A magazine lift hangs on the end of a machine's base plate, and this plate joins the two. Datum: x forward from the lead screw's axis, heights from the column's lower end.

The base's edge is on one side, centred at height 62: M6 threads at x = −16 and 12, 5 mm pins at x = −2 and 36. On the other side, 10 mm away, is the column's edge at x = −38: M5 threads at heights 20, 115, 245 and 320, pins at 35 and 150.

It also carries a sensor post (M5 screw from the column's side, x = −6, height 272), a shield (M4, x = 19, heights 262 and 338), a cable clip (M3, x = −12, height 344), an earth lug (at one end of the machine only, on the base's side: M4, x = −16, height 202) and a small foot underneath (M4, x = 8 and 36). Strips pass in front of x = 48 at height 210.

Lift, magazine and a leaning hand bend it with 23 N m; a gusset elsewhere shares this. Sixty a year, two per machine, one at each end.

The gap between base and column sets the thickness at 10 mm, so width has to give the strength. I mill the plate from precision aluminium plate, 92 mm wide at the base joint. Less two screw and two pin holes, 69 mm remain there, and 23 N m gives 23,000 / (69 × 10² / 6) = 20 MPa. That is safe even if the gusset takes nothing.

Above height 172 the front edge slopes back by 20 mm, which keeps the plate clear of the strips' path into the magazine.

Pins locate both joints, and their holes go right through. So do all the screw holes in the faces. The same plate therefore fits either end of the machine without a mirrored version. Only the earth lug needs a sided feature, a shallow spot face kept bare for contact. The plate at the other end carries no lug, and there the spot face lies unused toward the column. The foot's threads are in the lower edge. There is also one plain 10 mm hole near the top.

The part in build123d (millimetres):

```python
"""Side plate. Origin: 56 in front of the lead screw's axis and 90 below the column's lower end; +y points from the base to the column."""

from typing import NamedTuple
from build123d import *

UP, DOWN, FRONT, REAR, FAR, NEAR = (Vector(v) for v in ((0, 0, 1), (0, 0, -1), (1, 0, 0), (-1, 0, 0), (0, 1, 0), (0, -1, 0)))
CAP, BUTTON, FLAT = "ISO4762", "ISO7380", "ISO10642"
PITCH = {2: 0.4, 2.5: 0.45, 3: 0.5, 4: 0.7, 5: 0.8, 6: 1.0, 8: 1.25, 12: 1.75}
CORE = {2: 1.6, 2.5: 2.05, 3: 2.5, 4: 3.3, 5: 4.2, 6: 5.0, 8: 6.8, 12: 10.2}
CLEAR = {2: 2.4, 2.5: 2.9, 3: 3.4, 4: 4.5, 5: 5.5, 6: 6.6, 8: 9.0}
COUNTERBORE = {2.5: 5.2, 3: 6.2, 4: 7.8, 5: 9.5, 6: 11.0, 8: 15.0}
SINK = 2.24  # a countersunk head over its thread
TIGHT = 0.02
PIN_D = 5


class Screws(NamedTuple):
    """A bolted joint: the screws enter at `faces`, point along `way`, and reach their thread after `grip`."""

    kind: str
    d: float
    length: float
    way: Vector
    grip: float
    faces: list
    sunk: float = 0


class Pins(NamedTuple):
    """Two locating pins at `faces` of a joint: pressed into one piece, they point along `way` into the other."""

    way: Vector
    faces: list


def grid(xs, ys, zs):
    return [(x, y, z) for x in xs for y in ys for z in zs]


BASE_Z = (142, 162)
SPOT_D, SPOT_DEEP, TOOTHED_T = 10, 0.3, 0.5  # under each earth lug a toothed washer lies on a spot face that is kept bare
COLUMN_X = (-100, -88)
COLUMN_Z = (90, 445)
SIDE_Y, SIDE_TOP, SHIELD_T = (-121, -111), 448, 3
SIDE_MID = sum(SIDE_Y) / 2
STUD_AT = (-62, 362)
LUG_T, LUG_Z = 0.8, TOOTHED_T - SPOT_DEEP
BASE_MID = sum(BASE_Z) / 2
SIDE_TO_BASE = Screws(CAP, 6, 25, NEAR, 10, grid((-72, -44), (SIDE_Y[1],), (BASE_MID,)))
SIDE_TO_COLUMN = Screws(CAP, 5, 20, FAR, 10, grid((sum(COLUMN_X) / 2,), (SIDE_Y[0],), (110, 205, 335, 410)))
FOOT_UP = Screws(FLAT, 4, 16, UP, 6, grid((-48, -20), (SIDE_MID,), (COLUMN_Z[0] - 6,)))
SHIELD_ON = Screws(BUTTON, 4, 10, FAR, SHIELD_T, grid((-37,), (SIDE_Y[0] - SHIELD_T,), (352, 428)))
STUD_ON = Screws(CAP, 5, 20, NEAR, 10, [(STUD_AT[0], SIDE_Y[1], STUD_AT[1])])
CLIP_ON = Screws(BUTTON, 3, 8, FAR, 3, [(-68, SIDE_Y[0] - 3, 434)])
SIDE_EARTH = Screws(BUTTON, 4, 8, FAR, LUG_T + TOOTHED_T, [(-72, SIDE_Y[0] - LUG_Z - LUG_T, 292)])
BASE_PINS = Pins(FAR, grid((-20, -58), SIDE_Y[:1], (BASE_MID,)))
COLUMN_PINS = Pins(NEAR, grid((sum(COLUMN_X) / 2,), SIDE_Y[1:], (125, 240)))


def outline(axis, corners, at):
    """A sketch across `axis`. Corners are (u, v) or (u, v, radius): x, y for "z"; y, z for "x"; x, z for "y"."""
    with BuildSketch() as sketch:
        with BuildLine():
            Polyline(*[c[:2] for c in corners], close=True)
        make_face()
        for c in (c for c in corners if len(c) > 2):
            fillet(sketch.vertices().sort_by_distance((*c[:2], 0))[0], c[2])
    return {"z": Plane.XY.offset(at), "x": Plane.YZ.offset(at), "y": Plane.XZ.offset(-at)}[axis] * sketch.sketch


def prism(axis, corners, span, mode=Mode.ADD):
    extrude(outline(axis, corners, min(span)), abs(span[1] - span[0]), dir={"x": FRONT, "y": FAR, "z": UP}[axis], mode=mode)


def along(points, way, start=0):
    return Locations(*[Plane(Vector(p) + way * start, z_dir=way).location for p in points])


def rods(points, way, d, length, start=0, mode=Mode.ADD):
    with along(points, way, start + length / 2):
        Cylinder(d / 2, length, mode=mode)


def holes(points, way, d, depth, start=0):
    rods(points, way, d, depth, start, Mode.SUBTRACT)


def countersinks(points, way, d, to, start=0):
    with along(points, way, start + (d - to) / 4):
        Cone(d / 2, to / 2, (d - to) / 2, mode=Mode.SUBTRACT)


def threads(points, way, d, depth, start=0):
    """Blind tapped holes, drilled three pitches deeper than the thread."""
    holes(points, way, CORE[d], depth + 3 * PITCH[d], start)
    holes(points, way, d, depth, start)


def tapped(*joints):
    for s in joints:
        threads(s.faces, s.way, s.d, s.length + s.sunk - s.grip + 2 * PITCH[s.d], s.grip)


def tapped_through(thickness, *joints):
    for s in joints:
        holes(s.faces, s.way, s.d, thickness, s.grip)


def cleared(*joints):
    for s in joints:
        holes(s.faces, s.way, CLEAR[s.d], s.grip)
        if s.kind == FLAT:
            countersinks(s.faces, s.way, SINK * s.d + 0.05 + 2 * s.sunk, CLEAR[s.d])
        elif s.sunk:
            holes(s.faces, s.way, COUNTERBORE.get(s.d, 4.3), s.sunk)


def spot_faces(s):
    holes(s.faces, s.way, SPOT_D, SPOT_DEEP, s.grip - SPOT_DEEP)


x, z = COLUMN_X[0], COLUMN_Z[0]
with BuildPart() as p:
    prism("y", [(x, z), (-8, z), (-8, 262), (-28, 282, 8), (-28, SIDE_TOP), (x, SIDE_TOP)], SIDE_Y)
    holes([(-56, SIDE_Y[0], 390)], FAR, 10, 10)
    for s in (BASE_PINS, COLUMN_PINS):
        holes(s.faces, s.way, PIN_D + TIGHT, 10)
    spot_faces(SIDE_EARTH)
    cleared(SIDE_TO_BASE, SIDE_TO_COLUMN, STUD_ON)
    tapped_through(10, SHIELD_ON, CLIP_ON, SIDE_EARTH)
    tapped(FOOT_UP)

result = p.part
```
